The top of a regulator's hand knob has an opening through which its nut is tightened. This part closes it and comes off again for service, without loose fasteners. Heights are from the floor of the recess in the knob's top.

- Recess: 28.3 mm across and 1.5 mm deep, to be filled flush. A 3 mm notch in its edge, as deep as the recess, admits a blade.
- Well below: 24.9 mm wide at the recess, narrowing to 24.6 mm at 4.8 mm down.
- At that depth two opposite windows, 6 mm wide, open under the well's wall. They reach from 10.3 to 13.3 mm from the axis and are 4 mm deep. They lie at right angles to the notch.
- The screw's end is 0.5 mm down and the nut's top 0.8 mm down; the nut is 15 mm across its corners.
- Pushed in by thumb, prised out a few times in its life.
- Indoors, 0 to 52 °C. Make 1,500 a year.

A snap fit needs no loose fasteners, and the windows offer a ledge for it. The cap is a disc of 28 mm, 1.5 mm thick, with two hooks. Its underside is flat between them, because the screw's end is only 0.5 mm away.

The hooks are 5 mm wide and stand 24.5 mm across, well outside the nut. Each barb reaches 0.4 mm under the wall. To pass the well's foot, a hook 1.1 mm thick at its root bends 0.4 mm at 5.1 mm from the disc: 3 × 1.1 × 0.4 / (2 × 5.1²) = 2.5 % strain. ABS does not bear this: it yields at about 2.5 %, and its snap hooks are held to some 1.8 % for a single closing and 1.1 % for repeated ones. The cap must be moulded in acetal instead, whose hooks bear 2 to 3 % repeatedly. The hook bends inward, so its outer root is stretched; the well leaves room for a radius of only 0.2 mm there. The inner root, which is squeezed, is rounded to 0.5 mm.

The barb leads in at 20 degrees, so a thumb can press the cap home. Its back slopes too, so it lets go when a blade lifts the disc; a square back would lock. The disc lies flat on the recess's floor, and the notch goes no deeper, so no blade would get under a plain edge. The disc's lower edge therefore has a bevel, 0.8 mm high at the edge and running out 1.5 mm inward. The hooks are 4.4 mm wide at the barb, which leaves them 0.8 mm of play each way in the windows, and the disc's edge can turn 0.9 mm either way. To span the 3 mm notch even then, the bevel needs 3 + 2 × 0.9 = 4.8 mm; it is 5 mm wide. There is one on each side, midway between the hooks, so that one meets the notch whichever way round the cap is pushed in.

The cap is injection moulded, with a slide behind each barb.

The part in CadQuery (millimetres):

```python
"""Knob cap."""

import cadquery as cq

M8 = (8, 1.25, 6.8)
SLIP = 0.1
BOSS_TOP = 89.5
NUT_T = 4
TURNS = 5.75
KNOB_Z = 72
KNOB_H = 39
BLUE_CAP_D = 28
BLUE_CAP_T = 1.5
WELL_FOOT_D = 24.6
WEB_T = 4
HOOK_W, HOOK_T, HOOK_NOSE, BARB = 5, 1, 2, 0.4  # the blue cap's two hooks
PRY_BEVEL_W, PRY_BEVEL_L, PRY_BEVEL_H = 5, 1.5, 0.8  # lets a blade under the disc at the knob's notch
NUT_Z = BOSS_TOP + TURNS * M8[1]  # underside of a second nut, inside the knob and under its web; this, BOSS_TOP and KNOB_Z are heights from the regulator's base
WEB_Z = NUT_Z + NUT_T


def turned(*outline):
    """Revolves an outline of (diameter, height) about the Z axis."""
    points = [(d / 2, z) for d, z in outline]
    return cq.Workplane("XZ").polyline(points).close().revolve(360, (0, 0, 0), (0, 1, 0))


def rims(body, d, height):
    """The round edges of that diameter at that height."""
    return body.edges("%CIRCLE").filter(
        lambda e: abs(2 * e.radius() - d) < 1e-3 and abs(e.Center().z - height) < 1e-3
    )


catch, outside, barb = WEB_Z + WEB_T - KNOB_Z - KNOB_H + BLUE_CAP_T, WELL_FOOT_D - SLIP, WELL_FOOT_D + 2 * BARB
inside, tip = outside - 2 * HOOK_T, catch - HOOK_NOSE

# the barb leads in at 20 degrees, and its sloping back lets go when the cap is prised
hooks = turned(
    (inside - 0.2, 0),
    (outside, 0),
    (outside, catch),
    (barb, catch - 0.25),
    (barb, catch - 0.6),
    (outside - 0.1, tip),
    (inside + 0.1, tip),
)
cap = cq.Workplane("XY").circle(BLUE_CAP_D / 2).extrude(BLUE_CAP_T).union(hooks)
cap = rims(cap, inside - 0.2, 0).fillet(0.5)
cap = rims(cap, outside, 0).fillet(0.2)

for way in (1, -1):
    side = (
        cq.Workplane("XZ")
        .polyline([
            (way * HOOK_W / 2, 0),
            (way * BLUE_CAP_D, 0),
            (way * BLUE_CAP_D, tip),
            (way * (HOOK_W / 2 - 0.4), tip),
        ])
        .close()
        .extrude(BLUE_CAP_D, both=True)
    )
    cap = cap.cut(side)
    bevel = (  # its slope runs on past the disc's edge, for a clean cut
        cq.Workplane("XZ")
        .polyline([
            (way * (BLUE_CAP_D / 2 - PRY_BEVEL_L), 0),
            (way * (BLUE_CAP_D / 2 + PRY_BEVEL_L), 0),
            (way * (BLUE_CAP_D / 2 + PRY_BEVEL_L), 2 * PRY_BEVEL_H),
        ])
        .close()
        .extrude(PRY_BEVEL_W / 2, both=True)
    )
    cap = cap.cut(bevel)

result = cap
```
